- Job: a swinging arm in the side of a driverless carrier. It passes part of a rear caster's load forward to the drive wheel.
- Datum: its pivot axis, which lies across the vehicle.
- Pivot: a steel boss with a 39.8 mm spigot is welded through the arm.
- Caster: it hangs under a welded steel pad, 96 mm square, centred 112 behind the pivot with its top 49.5 above it. The caster trails 28 in any direction, and its wheels sweep a radius of 70 about its axis, up to 10 above the pivot.
- Roller: its carrier is welded to the arm's inner face, 96 to 142 ahead of the pivot and 42 to 88 above it. The roller itself is 188 ahead and 76 above.
- Keep clear of: a round end of radius 58, centred 188 ahead and 15 above, which moves with the roller; a floor 35 below; fixed parts 105 above.
- Loads: 1.9 kN up at the caster, 1.1 kN at the roller. Swing 3° each way.
- Indoor, dusty; 400 a year.

The arm is a two-sided lever with a step in it, because the caster pad sits higher than the pivot. All its joints lie in or on one plane, so I cut it from 12.7 mm S355 plate by laser. Only the 40 mm boss seat is milled.

The weak place is the inside corner where the arm steps over the pad. From its radius back to the dip in the top edge, 30 behind the pivot and 64 above it, the plate is only 33.3 deep, and the middle of that section is 44 behind the pivot. With the caster trailing away from the pivot the lever is 112 - 44 + 28 = 96 mm, so 1.9 kN gives 182 N m and 182,000 / (12.7 × 33.3² / 6) = 78 MPa. The direct pull across the section adds 4, which makes 82 MPa against a yield of 355. Side loads and the notch come on top, so the corner has a 5 mm radius and a ridge above it. The corner starts 6 mm short of the pad's edge, which leaves room for that radius.

Toward the roller, the nose ends 142 ahead of the pivot and is cut back below. It stays over 11 mm off the neighbour's round end through the whole swing. The top, 93 above the pivot, leaves room for the swing.

The part in FreeCAD (millimetres):

```python
"""Caster lever, drawn flat about its pivot axis: x points to the rear, y up, and z through the plate."""

import FreeCAD as App
import Part
from FreeCAD import Vector

DECK_T = 9.53
PLATE_T = 12.7
LEAD_IN = 0.5
MOTOR_W = 60
PIVOT_Y = -180
PIVOT_Z = 65
CASTER_Y = 300
LEVER_Y = 188
LEVER_CROWN = 64
NECK_R, NECK_H, NECK_BACK = 5, 40, 16  # where an arm steps over its caster pad: the inside corner, and the ridge above it, set back toward the pivot
ROLLER_Z = 141
ROLLER_D = 22
FORK_W, FORK_REACH, FORK_WALL = ROLLER_D + 0.2, 10, 6  # the slot in the neighbouring arm, in which the roller runs 8.5 each way
BOSS_D = 40
CASTER_H = 105
CASTER_PLATE = 92


def bore(shape, places, d, depth):
    """Seats down from each place, with a lead-in."""
    for place in places:
        seat = Part.makeCylinder(d / 2, depth, place - Vector(0, 0, depth))
        lead_in = Part.makeCone(d / 2, d / 2 + LEAD_IN, LEAD_IN, place - Vector(0, 0, LEAD_IN))
        shape = shape.cut(seat).cut(lead_in)
    return shape


def caster_limb(reach, start, crown):
    """The corners of an arm from its toe out over the caster pad and back to the pivot."""
    pad, neck = CASTER_H + DECK_T - PIVOT_Z, reach - CASTER_PLATE / 2 - 8
    return [start, (neck, pad - 12), (neck, pad), (reach + 30, pad), (reach + 30, pad + 12), (neck - NECK_BACK, pad + NECK_H), (MOTOR_W / 2, crown)]


def round_neck(plate, limb):
    """Rounds the inside corner beside the caster pad, which the caster's load pulls open."""
    corner = Vector(*limb[2], PLATE_T / 2)
    return plate.makeFillet(NECK_R, [e for e in plate.Edges if e.CenterOfMass.distanceToPoint(corner) < 0.001])


FORK_END = (-PIVOT_Y - FORK_REACH, ROLLER_Z - PIVOT_Z + (FORK_W - ROLLER_D) / 2)  # the centre of that slot's round end, from the neighbouring arm's own pivot; only its height counts here
ARM_TOP = FORK_END[1] + FORK_W / 2 + FORK_WALL

limb = caster_limb(CASTER_Y - LEVER_Y, (34, 12), LEVER_CROWN)
nose = [(y - LEVER_Y, v) for y, v in ((46, ARM_TOP), (46, 72), (72, 36))]  # it stands off the neighbouring arm's round end
outline = [*limb, (-80, ARM_TOP), *nose, (-26, -30), (28, -30), limb[0]]
profile = Part.Face(Part.makePolygon([Vector(x, y, 0) for x, y in outline]))
part = profile.extrude(Vector(0, 0, PLATE_T))
part = round_neck(part, limb)
part = bore(part, [Vector(0, 0, PLATE_T)], BOSS_D, PLATE_T)

result = part
Part.show(result)
```
